- Job: cover the cutting-height knob of a robotic mower, keep grass off it, and let the owner see the setting.
- Datum: machine centreline, mid-length and ground; nose toward −x.
- Opening in the deck: half an ellipse about x −20, carried on to a straight rear side at x −15; semi-axes 126.9 mm forward and 83.9 mm sideways. The deck is gently domed, about 245 mm high at the rear of the opening.
- Floor of the recess: z 220, with a 102 mm hole round the knob. Knob: centre x −82, top at z 235.
- Hinge: two cradles, 4.3 mm wide and open upward, on an axis at x −31, z 235, from 83.5 to 88.5 mm either side of the centreline. A trim part closes them later.
- Opened by one finger at the front, to 95°.
- Sun, rain, knocks from branches.
- 40,000 a year.

The setting must show through a cover that survives knocks, so the lid is smoked polycarbonate, injection moulded. The grade must be UV-stabilised, since plain polycarbonate yellows and turns brittle in the sun. It is 2.5 mm thick and follows the deck's dome. The outline has semi-axes of 126 and 83 mm, which leaves a gap of about 0.9 mm round the curve. Behind the straight edge the gap is nearly 5 mm, since that edge swings back by about 4 mm as the lid opens. Over the middle of the knob its underside clears by nearly 5 mm.

Two ears hang from the rear corners and carry 3.8 mm pins, moulded on, for the 4.3 mm cradles. The pins drop in from above, so the lid needs no separate hinge parts. A slide on each side of the mould forms a pin.

Two short feet near the front stand on the recess floor at z 220, so that a push on the lid doesn't load only the hinge. A round notch, 8 mm deep in the front edge, lets a finger in.

The model, in CadQuery:

```python
"""Smoked lid."""

import math
import cadquery as cq

THIN = 2.5  # small housings
RIB_DRAFT = 0.6
CROWN_Y = (0, 60, 120, 180, 230, 280)
CROWN = {
    -340: (103, 101, 97, 90, 78, 57),
    -280: (152, 150, 148, 134, 117, 93),
    -240: (184, 183, 174, 154, 135, 111),
    -200: (214, 209, 195, 172, 150, 125),
    -160: (231, 227, 212, 189, 164, 138),
    -100: (240, 237, 227, 207, 182, 156),
    -20: (245, 243, 236, 221, 199, 173),
    60: (247, 246, 242, 229, 209, 184),
    150: (249, 248, 244, 232, 215, 195),
    220: (247, 246, 242, 230, 215, 199),
    280: (237, 236, 231, 222, 210, 195),
    340: (218, 217, 215, 209, 199, 185),
}
LID_X, LID_LONG, LID_HALF = -20, 126, 83  # half an ellipse
LID_RISE = 0.5
LID_HINGE = (-31, 235)
LID_PIN = 4
LID_EAR = (78.4, 82.4)
RECESS_Z = 220
CUT_X = -82


def bore_y(d, y0, y1, x, z):
    return cq.Workplane("XZ", origin=(x, y0, z)).circle(d / 2).extrude(y0 - y1)


def rib(a, b, root, tip, t):
    """A drafted rib from a to b in plan, t thick at its tip."""
    dx, dy = b[0] - a[0], b[1] - a[1]
    long = math.hypot(dx, dy)
    grow = 2 * (root - tip) * math.tan(math.radians(RIB_DRAFT))
    middle = ((a[0] + b[0]) / 2, (a[1] + b[1]) / 2, tip)
    return (
        cq.Workplane(cq.Plane(origin=middle, xDir=(dx, dy, 0), normal=(0, 0, 1)))
        .rect(long, t)
        .workplane(offset=root - tip)
        .rect(long + grow, t + grow)
        .loft(ruled=True)
    )


def through(knots, values, at):
    """The value of the natural cubic spline through a table."""
    n, h = len(knots), [b - a for a, b in zip(knots, knots[1:])]
    upper, right, bend = [0] * n, [0] * n, [0] * n
    for i in range(1, n - 1):
        pivot = 2 * (h[i - 1] + h[i]) - h[i - 1] * upper[i - 1]
        upper[i] = h[i] / pivot
        right[i] = (6 * ((values[i + 1] - values[i]) / h[i] - (values[i] - values[i - 1]) / h[i - 1]) - h[i - 1] * right[i - 1]) / pivot
    for i in range(n - 2, 0, -1):
        bend[i] = right[i] - upper[i] * bend[i + 1]
    i = min(max(sum(k <= at for k in knots) - 1, 0), n - 2)
    b = (at - knots[i]) / h[i]
    return (1 - b) * values[i] + b * values[i + 1] + (((1 - b) ** 3 - 1 + b) * bend[i] + (b**3 - b) * bend[i + 1]) * h[i] ** 2 / 6


def arch(x, y):
    """Height of the deck's dome."""
    ys = [-v for v in CROWN_Y[:0:-1]] + list(CROWN_Y)
    return through(list(CROWN), [through(ys, row[:0:-1] + row, y) for row in CROWN.values()], x)


def lofted_sky(height, xs, ys):
    """All that lies above a surface: a loft through its cross sections."""
    sections = []
    for x in xs:
        line = [cq.Vector(x, y, height(x, y)) for y in ys]
        top = height(x, 0) + 200
        corners = [line[-1], cq.Vector(x, ys[-1], top), cq.Vector(x, ys[0], top), line[0]]
        spline = cq.Edge.makeSpline(line, parameters=list(range(len(ys))))
        sections.append(cq.Wire.assembleEdges([spline, *(cq.Edge.makeLine(a, b) for a, b in zip(corners, corners[1:]))]))
    return cq.Workplane(obj=cq.Solid.makeLoft(sections))


def make_smoked_lid():
    x, z = LID_HINGE
    sky = lofted_sky(arch, range(-230, 331, 40), range(-188, 189, 47))

    lid = (
        cq.Workplane("XY", origin=(LID_X, 0, 220))
        .ellipseArc(LID_LONG, LID_HALF, 90, 270, startAtCurrent=False)
        .close()
        .extrude(40)
        .intersect(sky.translate((0, 0, LID_RISE - THIN)))
        .cut(sky.translate((0, 0, LID_RISE)))
    )
    # finger notch
    lid = lid.cut(cq.Workplane("XY", origin=(LID_X - LID_LONG - 16, 0, 220)).circle(24).extrude(40))

    ear = (
        cq.Workplane("XZ", origin=(0, LID_EAR[0], 0))
        .polyline([(x - 8, z + 9), (x - 3.5, z - 3.5), (x + 3.5, z - 3.5), (x + 8, z + 9)])
        .close()
        .extrude(LID_EAR[0] - LID_EAR[1])
        .edges("|Y and <Z")
        .fillet(3.4)
    )
    foot = rib((CUT_X - 46, 28), (CUT_X - 41, 35), z + 8, RECESS_Z, 1.6)
    fittings = (
        ear.union(foot)
        .cut(sky.translate((0, 0, -0.7)))
        .union(bore_y(LID_PIN + 1.4, LID_HALF - 2, LID_HALF + 0.2, x, z))
        .union(bore_y(LID_PIN - 0.2, LID_HALF - 2, LID_HALF + 5, x, z))
    )
    return lid.union(fittings).union(fittings.mirror("XZ"))


result = make_smoked_lid()
```
